Two flat hub plates, each 4 mm thick, must stay 55 mm apart. Tube clamps hold them along the diagonals and the sides, but nothing does near the front and rear edges. There we want a support at each of four points, where both plates have a 3.4 mm hole for an M3 x 10 screw. The plates come apart for service, one at a time. Someone lifting the drone by a plate edge may put 200 N on one support, as push or pull. Wiring passes close by, so keep it within 10 mm across. It works in dry outdoor air. Yearly need: 240.

A plain round post does the job: 6 mm across and 55 mm long, with an M3 thread in each end so that either plate can be unscrewed alone.

It is turned from 6 mm bright bar of 7075-T6. The outside keeps its drawn diameter, so the lathe only faces, chamfers and taps. The length is the one size that matters, since it sets the plate gap.

The threads are 7 mm deep. A 10 mm screw through a 4 mm plate enters 6 mm and cannot bottom. Round the thread 21 mm² of metal is left, so 200 N gives about 9 MPa. The 0.3 mm chamfers keep burrs off the plates.

The part in FreeCAD (millimetres):

```python
"""Hub spacer."""

import FreeCAD as App
import Part
from FreeCAD import Vector

PITCH = {2: 0.4, 3: 0.5, 4: 0.7, 5: 0.8, 6: 1}
LEAD_IN = 0.3
HUB_GAP = 55
POST_D, POST_THREAD = 6, 7


def tapped(d, depth, origin, normal):
    """A blind thread with its core hole three pitches deeper."""
    inward = normal * -1
    thread = Part.makeCylinder(d / 2, depth, origin, inward)
    core = Part.makeCylinder((d - PITCH[d]) / 2, depth + 3 * PITCH[d], origin, inward)
    return thread.fuse(core)


length = HUB_GAP

p = Part.makeCylinder(POST_D / 2, length)
p = p.makeChamfer(LEAD_IN, [e for e in p.Edges if isinstance(e.Curve, Part.Circle)])
for origin, normal in (
    (Vector(0, 0, 0), Vector(0, 0, -1)),
    (Vector(0, 0, length), Vector(0, 0, 1)),
):
    p = p.cut(tapped(3, POST_THREAD, origin, normal))

result = p.removeSplitter()
Part.show(result)
```
